This part joins a pump motor to the roof of its dry housing, keeps water out along the shaft and carries the motor's heat into the water. The motor loses 28 W and has no other good path for it.

Measure from the motor's face, upward. The motor is 63 mm across, with a 20 mm pilot 2 mm high, four M4 threads on a 50 mm circle and an 8 mm shaft. The impeller begins at 27.5 mm. The housing's roof is 3.5 mm thick plastic with a 34.2 mm hole. An O-ring, 38 mm bore and 2 mm cord, lies in the roof's underside around that hole. The motor's screws come down through the roof outside that ring, each with its own O-ring under the head. Pumped water flows past whatever stands above it.

Depth is 3 m, in treated pool water. Stocked shaft seals are 8 × 22 × 6 mm. We build 20,000 a year.

The heat settles the material. Plastic would trap 28 W in the motor, so I turn the carrier from 6061-T6 bar and anodise it against pool water.

A 60 × 4 mm flange covers nearly all of the motor's face and gives the O-ring a flat, turned land. Four 4.5 mm holes on the 50 mm circle let the motor's screws clamp roof, flange and motor together. The 34 mm boss rises to 19.5 mm, so about 12 mm of it stands in the stream and 8 mm stays free under the impeller. Its wetted surface is about 20 cm². At a 15 K rise that asks for 28/(0.002 × 15), or about 930 W/m²K. I expect moving water to give it, but it must be tested.

The bore locates on the 20 mm pilot, steps out at 2.5 mm, and runs parallel at 22 mm for two seals, 12 mm in all. The mouth then flares to 25.5 mm, which leads the seals in and wets more metal.

The part in build123d (millimetres):

```python
"""Seal carrier. The pump motor is screwed to its flange with heat paste. Its boss holds the shaft's seals and stands in the pump's inflow, where it sheds the motor's 28 W at some 15 K."""

import math
from build123d import *

SEAL = (22, 6)
MOTOR_PILOT = 20
SEAL_SHOULDER = 2.5
PUMP_CIRCLE = 50
CARRIER_FLANGE = (60, 4)
CARRIER_BOSS = (34, 19.5)


def polar(r, degrees):
    return r * math.cos(math.radians(degrees)), r * math.sin(math.radians(degrees))


def pump_screws():
    return [polar(PUMP_CIRCLE / 2, a) for a in (45, 135, 225, 315)]


SEAT_END = SEAL_SHOULDER + 2 * SEAL[1]


def seal_seat(mouth):
    """A shaft's bore as (radius, distance from the motor's face): the pilot, a shoulder, the parallel seat of two lip seals (DIN 3760, 22 H8) and its lead-in."""
    r = SEAL[0] / 2
    return [(MOTOR_PILOT / 2, SEAL_SHOULDER), (r, SEAL_SHOULDER), (r, SEAT_END), (r + 0.35 * (mouth - SEAT_END), mouth)]


(d, thick), (boss, high) = CARRIER_FLANGE, CARRIER_BOSS
with BuildPart() as part:
    with BuildSketch(Plane.XZ):
        Polygon((MOTOR_PILOT / 2, 0), *seal_seat(high), (boss / 2 - 1, high), (boss / 2, high - 1), (boss / 2, thick), (d / 2, thick), (d / 2, 0), align=None)
    revolve(axis=Axis.Z)
    with Locations(*((x, y, thick) for x, y in pump_screws())):
        Hole(2.25)

result = part.part
```
